With this lever a thumb opens a carafe's pour valve. Take the pivot axis as datum. The pivot lies under the stopper's cover, in two lugs 2 mm thick and 7.4 mm apart, whose notches take 3 mm pins from below; two posts support the pins' ends, between 6.1 and 8.1 mm from the middle.

The valve's rod stands 37.5 mm from the pivot, its flat top 4 mm above it. It must go down 3.9 mm and resists with up to 28 N; the thumb should need no more than 15 N. The cover's top is 5.3 mm above the pivot and its ceiling 3.1 mm. Its slot, 20.4 mm wide, starts 17.2 mm from the pivot and runs out through the cover's rear, 80.5 mm away, where a floor 8.2 mm below the pivot ends the stroke.

The lever must not flip up. It is in full view, gets wet, and may be pressed with 50 N. Annual need: 100,000.

To halve the rod's 28 N, the thumb must press at about twice the rod's distance. The lever runs on 26 mm past the cover; at the middle of that overhang the thumb needs about 11 N.

I die-cast it in zinc and chrome plate it. Pins, pad and stops then come in one piece, which pressed sheet can't offer. The bar is 20 mm wide, a channel open below with 1.5 mm walls.

Its front narrows to a 7 mm nose that passes between the lugs, and flares back into the bar's sides so that they share the bending. The pins are 3 mm thick and 15.8 mm long overall, long enough to reach over the posts.

A small pad under the bar meets the rod. At full stroke the bar's lower edges land on the floor of the slot, so a 50 N push goes into the cover and not into the valve. Two side tabs reach under the cover's ceiling with 1.3 mm of gap: enough for the valve to close fully, too little for the lever to flip up.

The part in FreeCAD (millimetres):

```python
"""Lever."""

import math

import FreeCAD as App
import Part
from FreeCAD import Vector

WALL, PLAY = 2.2, 0.2
COVER_Z = 16.3
ROD_D = 5
KNOB_Z = 15
LEVER_W, LEVER_FRONT, LEVER_TAIL, LEVER_H, TAIL_H, LEVER_WALL = 20, -20, 69, 7, 5.3, 1.5
PIVOT_X, PIVOT_Z, PIN_D, NOSE_W, NOSE_H, CHEEK, LUG = -37.5, 11, 3, 7, 3.8, 14, 2
TAB_X, TAB_L, TAB_H, TAB_GAP = 30, 9, 2.3, 1.3  # the gap lets the valve always reach its seat
UP = Vector(0, 0, 1)


def rounded(corners):
    """Edges of a polygon with rounded corners, each given as (point, radius)."""
    bends = []
    for i, (point, radius) in enumerate(corners):
        back = (corners[i - 1][0] - point).normalize()
        ahead = (corners[(i + 1) % len(corners)][0] - point).normalize()
        angle = back.getAngle(ahead) / 2
        run = radius / math.tan(angle)
        middle = point + (back + ahead).normalize() * (radius / math.sin(angle) - radius)
        bends.append((point + back * run, middle, point + ahead * run))
    edges = []
    for i, (start, middle, end) in enumerate(bends):
        if corners[i][1]:
            edges.append(Part.Arc(start, middle, end).toShape())
        edges.append(Part.LineSegment(end, bends[(i + 1) % len(bends)][0]).toShape())
    return edges


def drafted(plan, height, taper):
    """Solid on a counterclockwise plan in XY, narrowing upwards; a negative height makes it widen downwards."""
    lean = height * math.tan(math.radians(taper))
    corners = []
    for i, edge in enumerate(plan):
        before = plan[i - 1]
        a = UP.cross(before.tangentAt(before.LastParameter))
        b = UP.cross(edge.tangentAt(edge.FirstParameter))
        corners.append(edge.valueAt(edge.FirstParameter) + (a + b) * (lean / (1 + a.dot(b))) + UP * height)
    sides, rim = [], []
    for i, edge in enumerate(plan):
        first, last = edge.FirstParameter, edge.LastParameter
        start, end = corners[i], corners[(i + 1) % len(corners)]
        foot = edge.valueAt(first)
        if isinstance(edge.Curve, Part.Circle):
            half_way = (first + last) / 2
            middle = edge.valueAt(half_way) + UP.cross(edge.tangentAt(half_way)) * lean + UP * height
            rim.append(Part.Arc(start, middle, end).toShape())
            side = Part.LineSegment(foot, start).toShape()
            sides.append(side.revolve(edge.Curve.Center, edge.Curve.Axis, math.degrees(last - first)))
        else:
            rim.append(Part.LineSegment(start, end).toShape())
            sides.append(Part.Face(Part.makePolygon([foot, edge.valueAt(last), end, start, foot])))
    skin = Part.makeCompound([Part.Face(Part.Wire(plan)), Part.Face(Part.Wire(rim))] + sides)
    skin.sewShape()
    return Part.makeSolid(skin)


def lever_form(inset):
    """The lever's bar, less a wall; the origin is on the pivot."""
    front, tail, half = LEVER_FRONT - PIVOT_X + inset, LEVER_TAIL - PIVOT_X - inset, LEVER_W / 2 - inset
    # the tail is an arc, 2.5 deep, that runs into the sides through rounded corners
    tail_r = (half**2 + 2.5**2) / (2 * 2.5)
    corner_r, front_r = 3.5 - inset, 1.5
    side = half - corner_r
    reach = math.sqrt((tail_r - corner_r) ** 2 - side**2)
    turn = math.degrees(math.atan2(side, reach))
    corner_x = tail - tail_r + reach
    plan = [
        Part.LineSegment(Vector(front + front_r, -half, 0), Vector(corner_x, -half, 0)).toShape(),
        Part.makeCircle(corner_r, Vector(corner_x, -side, 0), UP, -90, -turn),
        Part.makeCircle(tail_r, Vector(tail - tail_r, 0, 0), UP, -turn, turn),
        Part.makeCircle(corner_r, Vector(corner_x, side, 0), UP, turn, 90),
        Part.LineSegment(Vector(corner_x, half, 0), Vector(front + front_r, half, 0)).toShape(),
        Part.makeCircle(front_r, Vector(front + front_r, half - front_r, 0), UP, 90, 180),
        Part.LineSegment(Vector(front, half - front_r, 0), Vector(front, front_r - half, 0)).toShape(),
        Part.makeCircle(front_r, Vector(front + front_r, front_r - half, 0), UP, 180, 270),
    ]
    above = Part.makeBox(3 * LEVER_TAIL, 3 * LEVER_W, LEVER_H, Vector(-1.5 * LEVER_TAIL, -1.5 * LEVER_W, 0))
    slope = math.degrees(math.atan2(LEVER_H - TAIL_H, tail - front))
    above.Placement = App.Placement(Vector(front, 0, LEVER_H - inset), App.Rotation(Vector(0, 1, 0), slope))
    form = drafted(plan, LEVER_H + 1, 2 if inset else 1).cut(above)
    top = max(form.Faces, key=lambda face: face.CenterOfMass.z)
    return form.makeFillet(0.5 if inset else 0.7, top.Edges)


def nose(inset):
    """Outline of the lever's nose, less a wall: narrow between the lugs, it flares to the bar's width and runs on beneath it."""
    front, narrow, wide = LEVER_FRONT - PIVOT_X, NOSE_W / 2 - inset, LEVER_W / 2 - inset
    half = [
        (inset - NOSE_H / 2, narrow, 0),
        (6.5 + inset / 2, narrow, 3),
        (front - 4 + inset / 2, wide, 3),
        (front + CHEEK + inset, wide, 0),
    ]
    return rounded([(Vector(x, -y, 0), r) for x, y, r in half] + [(Vector(x, y, 0), r) for x, y, r in half[::-1]])


front, rod = LEVER_FRONT - PIVOT_X, -PIVOT_X

# the nose, under the cover, with its pivot pins; its cheeks carry the bending on into the bar's sides
profile = Part.Face(Part.Wire(rounded([
    (Vector(-NOSE_H / 2, -LEVER_W, -NOSE_H / 2), 1),
    (Vector(front + 4, -LEVER_W, -NOSE_H / 2), 10),
    (Vector(front + CHEEK, -LEVER_W, 0), 0),
    (Vector(front + CHEEK, -LEVER_W, NOSE_H / 2), 0),
    (Vector(-NOSE_H / 2, -LEVER_W, NOSE_H / 2), 1),
]))).extrude(Vector(0, 2 * LEVER_W, 0))
nose_half = drafted(nose(0), NOSE_H / 2, 2)
nose_body = nose_half.fuse(nose_half.mirror(Vector(0, 0, 0), UP)).removeSplitter().common(profile)
pin_l = NOSE_W + 4 * LUG + 4 * PLAY
pins = Part.makeCylinder(PIN_D / 2, pin_l, Vector(0, -pin_l / 2, 0), Vector(0, 1, 0))

# tabs under the cover stop the lever's lift
tab_w = 2 * LUG - 1
tabs = [
    Part.makeBox(
        TAB_L,
        tab_w,
        TAB_H,
        Vector(rod + TAB_X - TAB_L / 2, y - tab_w / 2, COVER_Z - WALL - TAB_GAP - PIVOT_Z - TAB_H),
    )
    for y in (-(LEVER_W + 1) / 2, (LEVER_W + 1) / 2)
]

# the nose's hollow widens downwards
hollow = drafted(nose(LEVER_WALL), -NOSE_H, 2)

# a pad pushes the rod
pad = Part.makeCone(ROD_D / 2, ROD_D / 2 + 1, 1.8, Vector(rod, 0, KNOB_Z - PIVOT_Z))

lever = (
    lever_form(0)
    .fuse(nose_body)
    .fuse(pins)
    .fuse(tabs[0])
    .fuse(tabs[1])
    .cut(lever_form(LEVER_WALL))
    .cut(hollow)
    .fuse(pad)
    .removeSplitter()
)

result = lever
Part.show(result)
```
